Along each side of a 140 kg wheeled robot runs a member that joins its cross tubes and takes the push of two suspension dampers. Measured from its front end, five 30 mm square cross tubes butt against its inner face at 15, 222, 580, 665 and 885 mm, flush with its top. Two suspension towers are welded under it at 3 to 73 and 653 to 723 mm, their tops 30 mm below the cross tubes' tops, and a strut meets its underside at 845 mm. Round damper bosses, 16 mm in diameter, must pass through it from side to side at 117 and 767 mm, 15 mm above the underside. At full bump each damper pushes up with 1.7 kN, 10 mm inside the inner face. The body skin leaves 35 mm of width at the top. It works outdoors in rain; 40 are needed a year.

The neighbours call for a straight member 30 mm high with flat faces to weld to, and the damper's offset push twists it. Square steel tube answers both: 30 × 30 × 2 in S235, sawn to 900 mm so that it ends flush with the outer faces of the end cross tubes.

Each damper sits between two cross tubes at most 220 mm apart. Taken as hinged there, the tube sees 1,700 N × 220 / 4 = 94 N·m, or about 50 MPa on 1,860 mm³. The push acts 25 mm from the tube's axis and adds 42 N·m of torsion, at most 14 MPa of shear. Yield is 235 MPa.

Only two cross holes are needed. They are 16.27 mm, so the 16 mm bosses slip through both walls and are welded at each. They lie at mid-height, where bending stress is least. Drilling in a jig keeps both walls in line. Powder coating follows welding.

CAD program (FreeCAD, mm):

```python
"""Rail."""

import FreeCAD as App
import Part
from FreeCAD import Vector

WHEELBASE = 650
CHASSIS_TUBE = (30, 30, 2, 3)
RAIL_Y = (-500, 400)
SWING = 140
DAMPER_AT = 82
DAMPER_BOSS_HOLE = 16.27
AXLE_Y = (-WHEELBASE / 2, WHEELBASE / 2)


def rounded_bar(wide, high, corner, length):
    """Bar along z from 0, with its long edges rounded."""
    bar = Part.makeBox(wide, high, length, Vector(-wide / 2, -high / 2, 0))
    long_edges = [e for e in bar.Edges if abs(e.Length - length) < 1e-6]
    return bar.makeFillet(corner, long_edges)


def tube(section, length):
    """Box tube along z from 0."""
    wide, high, wall, corner = section
    outside = rounded_bar(wide, high, corner, length)
    inside = rounded_bar(wide - 2 * wall, high - 2 * wall, corner - wall, length)
    return outside.cut(inside)


RAIL_HOLES = [y - SWING + DAMPER_AT - RAIL_Y[0] for y in AXLE_Y]

rail = tube(CHASSIS_TUBE, RAIL_Y[1] - RAIL_Y[0])
for z in RAIL_HOLES:
    # through both walls
    start = Vector(-CHASSIS_TUBE[0] / 2 - 1, 0, z)
    rail = rail.cut(Part.makeCylinder(DAMPER_BOSS_HOLE / 2, CHASSIS_TUBE[0] + 2, start, Vector(1, 0, 0)))

result = rail
Part.show(result)
```
